Design the body-side half of a humanoid robot's right forearm skin. Its datum is the point where the elbow axis crosses the upright plane through the wrist's axis; the wrist's axis runs forward, 12 mm lower. The outward half joins it on that plane.

Both halves are held by two screws driven from this side, 45 mm forward of the datum, at 1 mm above it and 20 mm below. They are 2.2 × 13 mm tapping screws. They pass a metal plate that lies 27 to 33 mm outward of the plane, and bite into bosses that begin 33 mm outward. The wrist drive is 54 mm in diameter, and its mount begins 55 mm forward; the hand turns from 115 mm on.

The upper arm's round end, 33 mm in radius about the elbow, fills this whole side of the joint. From a right angle, the elbow closes by 56° and opens by 125°. The arm rests on desks. Yearly need: 4,000.

On this side the upper arm takes all the room at the elbow, so the cover can only begin in front of it. I cut it back to 34.7 mm about the elbow axis, 1.7 mm clear of the turning end. Its upper edge slopes forward so that the upper arm can fold down over it, and its lower edge is cut back for the opened arm. The elbow closed by its full 56° sets the height of the upper edge: 1 mm higher, its rear corner would have less than 0.3 mm left to the upper arm, too little for moulded parts. At this height it has about 0.9 mm.

What remains is a half tube, 2.4 mm thick and about 30 mm deep, round the wrist drive.

The screws have far to go. Each sits at the bottom of a hollow boss, 7.4 mm across at its end, that runs on past the parting and stops 27 mm outward, at the plate. Under the head there are 2.6 mm of floor, then 6 mm to the other half's boss, which leaves 4.4 mm of the 13 mm screw to bite. The bosses pass between the elbow and the wrist drive's mount.

Injection-moulded PA6-GF30 stands up to rubbing on desks and keeps these slender bosses stiff.

The model, in FreeCAD:

```python
"""Right forearm inner cover. From the datum on the elbow axis, X runs forward, Y up and Z outward, away from the body."""

import math
import FreeCAD as App
import Part
from FreeCAD import Vector

WRIST_OUT = 4
BARREL = 32  # from a limb's middle to the output face of a module that lies across it
WALL, DRAFT = 2.4, 1.5  # of the moulded covers
SPANS = 20


def section(x, y0, y1, z0, z1, n, mid, slope, rake):
    """The outline across X at x, below its widest line. n: 2 an ellipse, 6 nearly square, for (above, below).
    slope, rake: its draft across and along X."""
    y, half = (y0 + y1) / 2, (y1 - y0) / 2
    high, power = z0 - mid, n[1]
    lean = min(slope * abs(high), 0.6 * half)
    turns = [k * math.pi / SPANS for k in range(SPANS + 1)]
    rises = [0, *(math.sin(t) ** (2 / power) for t in turns[1:-1]), 0]
    poles = [Vector(x + rake * abs(high) * r,
                    y + (half - lean * r) * math.copysign(abs(math.cos(t)) ** (2 / power), math.cos(t)),
                    mid + high * r) for t, r in zip(turns, rises)]
    knots = [0, *range(2, SPANS - 1), SPANS]
    curve = Part.BSplineCurve()
    curve.buildFromPolesMultsKnots(poles, [4] + [1] * (len(knots) - 2) + [4], knots, False, 3)
    return Part.Wire([curve.toShape(), Part.makeLine(Vector(x, y0, mid), Vector(x, y1, mid))])


def rounded(row, depth):
    """Rows that close an end over depth: a barrel about Z whose edge is as round as the section's."""
    x, y0, y1, z0, z1, n = row
    y, out = (y0 + y1) / 2, []
    for f in (0.1, 0.2, 0.3, 0.4, 0.5, 0.6, 0.7, 0.8, 0.87, 0.93, 0.97, 0.99, 1):
        up, down = ((1 - (1 - f * f) ** (p / 2)) ** (1 / p) for p in n)
        out.append((x + depth * (1 - math.sqrt(1 - f * f)), y + (y0 - y) * f, y + (y1 - y) * f, z0 * down, z1 * up, n))
    return out


def even(rows):
    """Rows at even steps, on curves that pass through the given ones and never overshoot them."""
    flat = [(*r[:5], *r[5]) for r in rows]
    steps = [math.hypot(b[0] - a[0], max(abs(v - u) for u, v in zip(a[1:5], b[1:5]))) for a, b in zip(flat, flat[1:])]
    rates = [[(v - u) / h for u, v in zip(a, b)] for a, b, h in zip(flat, flat[1:], steps)]
    slopes = [rates[0], *([2 * p * q / (p + q) if p * q > 0 else 0 for p, q in zip(a, b)] for a, b in zip(rates, rates[1:])), rates[-1]]
    out, count = [], min(max(round(sum(steps) / 9), 12), 30)
    for i in range(count):
        s, k = i * sum(steps) / (count - 1), 0
        while k < len(steps) - 1 and s > steps[k]:
            s, k = s - steps[k], k + 1
        t, h = s / steps[k], steps[k]
        r = [(1 + 2 * t) * (1 - t) ** 2 * a + t * (1 - t) ** 2 * h * p + t * t * (3 - 2 * t) * b + t * t * (t - 1) * h * q
             for a, b, p, q in zip(flat[k], flat[k + 1], slopes[k], slopes[k + 1])]
        out.append((*r[:5], (r[5], r[6])))
    return out


def neighbours(rows):
    return [(rows[max(k - 1, 0)], rows[min(k + 1, len(rows) - 1)]) for k in range(len(rows))]


def body(rows, depth, inset=0.0):
    """The half below Z = 0 of a smooth solid through rows (x, y0, y1, z0, z1, n), whose start is closed over depth.
    With inset: the room so far under the skin, which reaches 1 past the parting and past the open end."""
    rows = [(*r[:5], r[5] if isinstance(r[5], tuple) else (r[5], r[5])) for r in rows]
    rows = [(r[0], *(r[i] + inset * math.hypot(1, (b[i] - a[i]) / (b[0] - a[0])) * (1 if i % 2 else -1) for i in range(1, 5)), r[5])
            for r, (a, b) in zip(rows, neighbours(rows))]
    past = 1 if inset else 0
    first, last = rows[0], rows[-1]
    first = (first[0] + inset, *first[1:])
    last = (last[0] + past, *last[1:])
    rows = even(rounded(first, max(depth - inset, 1)) + rows[1:-1] + [last])
    steep = [min(math.hypot(1, max(abs(b[1] - a[1]), abs(b[2] - a[2])) / (b[0] - a[0])), 4) for a, b in neighbours(rows)]
    middle, half = (rows[-1][0] + rows[0][0]) / 2, (rows[-1][0] - rows[0][0]) / 2
    wires = [section(*r, past, slant(DRAFT) * s, slant(0.8) * (middle - r[0]) / half) for r, s in zip(rows, steep)]
    return Part.makeLoft(wires, True, False, False, 8)


def slant(degrees):
    return math.tan(math.radians(degrees))


def drafted(points, z0, z1, taper):
    """A polygon at z0 that narrows by taper degrees toward z1 (negative: it widens)."""
    corners = [complex(*p) for p in points]
    turn = math.copysign(1, sum((a.conjugate() * b).imag for a, b in zip(corners, corners[1:] + corners[:1])))
    inward = [(b - a) / abs(b - a) * 1j * turn for a, b in zip(corners, corners[1:] + corners[:1])]
    moved = [p + abs(z1 - z0) * slant(taper) * (a + b) / (1 + (a.conjugate() * b).real)
             for p, a, b in zip(corners, inward[-1:] + inward[:-1], inward)]
    low, high = [Vector(p.real, p.imag, z0) for p in corners], [Vector(p.real, p.imag, z1) for p in moved]
    sides = [[low[k - 1], low[k], high[k], high[k - 1]] for k in range(len(low))]
    faces = [Part.Face(Part.makePolygon(outline + outline[:1])) for outline in (low, high, *sides)]
    return Part.makeSolid(Part.Shell(faces))


FOREARM_HIGH = 40
ELBOW_R = 33
FOREARM_ROWS = [(-35, -35, 35, -30, 41, (5, 3)), (6, -36, 34, -30, 41, (5, 3)), (30, -41, 24, -31, 41, (4.5, 2.8)), (48, -44, 18, -32, 41, (4.2, 2.6)),
                (68, -45, 20, -32, 39, (2.8, 2.3)), (92, -44, 20, -32, 34, 2.2), (114, -43, 19, -31, 31, 2)]
STOCK = 0.5
FOREARM_SCREWS = [(45, -20), (45, 1)]
SCREW_D, SCREW_FLOOR = 2.2, 2.6
JOINT = BARREL - WRIST_OUT - STOCK - 0.5
WELL = 4.8
DOWN = Vector(0, 0, -1)


def pin(x, y, z, d, length=120):
    """A round core from z inward, with draft."""
    return Part.makeCone(d / 2, d / 2 + length * slant(0.7), length, Vector(x, y, z), DOWN)


def well(x, y):
    """The room for a screw's head and its driver, and the hole in its floor."""
    hole = Part.makeCylinder((SCREW_D + 0.3) / 2, SCREW_FLOOR + 2, Vector(x, y, JOINT + 1), DOWN)
    return hole.fuse(pin(x, y, JOINT - SCREW_FLOOR, WELL))


def make_right_forearm_inner_cover():
    room = body(FOREARM_ROWS, 35, WALL)
    for x, y in FOREARM_SCREWS:
        room = room.cut(pin(x, y, JOINT, WELL + 1.1 * WALL))
    cover = body(FOREARM_ROWS, 35).cut(room)

    # room for the elbow and the upper arm
    cover = cover.cut(Part.makeCone(ELBOW_R + 1.7, ELBOW_R + 1.2, FOREARM_HIGH + 1, Vector(0, 0, 1), DOWN))
    cover = cover.cut(drafted([(0, 0), (32, 6), (58, 11.5), (64, 60), (-60, 60), (-60, -60), (31, -60)], 1, -FOREARM_HIGH, 0.7))

    for x, y in FOREARM_SCREWS:
        cover = cover.cut(well(x, y))
    for x, y in FOREARM_SCREWS:  # a boss that reaches past the parting
        boss = pin(x, y, JOINT, WELL + 1.1 * WALL, JOINT)
        cover = cover.fuse(boss.cut(well(x, y)))
    return cover.removeSplitter()


result = make_right_forearm_inner_cover()
Part.show(result)
```
